Four suction nozzles lie side by side in open-topped seats on a small sliding head. Design the piece that keeps them down.

The datum is the middle of the row, at the height of the nozzle axes. The nozzles are at 5 and 15 mm either side. The seats are cut in a block 10 mm long, in the nozzles' direction, and 56 mm wide; its flat top is 4.0 mm above the axes. Each nozzle carries a rubber ring that stands 0.25 mm above that top and must be pressed flush, with about 25 N. The block has M4 threads 23.5 mm either side of the middle. In front of the block the nozzles have hexagon heads that rise about 5 mm above the axes.

The head shuttles about once a second, so keep it light. It meets damp air and disinfectant. One per machine, 40 machines a year.

A straight bar does this: it lies flat on the block and so presses all four rings by the same 0.25 mm. It has the block's own plan, 56 by 10 mm, and ends level with its front face, because the hexagon heads rise above the block's top there.

The thickness comes from bending. The screws are 47 mm apart and four rings push with 25 N each, so the middle sees 50 × 23.5 - 25 × (15 + 5) = 675 N mm. A 10 by 5 mm section has 41.7 mm³, which gives 16 MPa. It bows about 0.02 mm, little against the squeeze on the rings.

It is sawn from 6061 flat bar, drilled with two 4.5 mm clearance holes in a jig and anodised. It weighs about 7 g.

The model, in FreeCAD:

```python
"""Suction clamp.

X runs along the nozzles, from their heads into the block, Y across the row, Z up. The brief's datum is at y = 0, z = 305; the block's front face is at x = 80.5."""

import FreeCAD as App
import Part
from FreeCAD import Vector

STRAW_L = 133
STRAW_END = STRAW_L / 2
TOP_Z = 305
FERRULE_HEAD = 12
FERRULE_SHANK = 10
SEAL_OUT, SEAL_X = 2.5, STRAW_END - 0.5  # each nozzle's soft tip stands out 2.5, and the end of the straw that it seals on presses it in by 0.5
HOLDER_X = (SEAL_X + SEAL_OUT + FERRULE_HEAD, SEAL_X + SEAL_OUT + FERRULE_HEAD + FERRULE_SHANK)
HOLDER_HALF, SEAT_TOP, CLAMP_SPOTS = 28, TOP_Z + 4, [(sum(HOLDER_X) / 2, 23.5 * s) for s in (1, -1)]
SUCTION_CLAMP_H = 5
UP = Vector(0, 0, 1)


def block(xs, ys, zs):
    return Part.makeBox(xs[1] - xs[0], ys[1] - ys[0], zs[1] - zs[0], Vector(xs[0], ys[0], zs[0]))


def hole(shape, at, way, diameter, depth):
    return shape.cut(Part.makeCylinder(diameter / 2, depth, at, way))


METRIC = {4: (0.7, 4.5, 3, (7, 4), (7.6, 2.2), (8.96, 2.48))}

part = block(HOLDER_X, (-HOLDER_HALF, HOLDER_HALF), (SEAT_TOP, SEAT_TOP + SUCTION_CLAMP_H))
for spot in CLAMP_SPOTS:
    part = hole(part, Vector(*spot, SEAT_TOP), UP, METRIC[4][1], SUCTION_CLAMP_H)

result = part
Part.show(result)
```
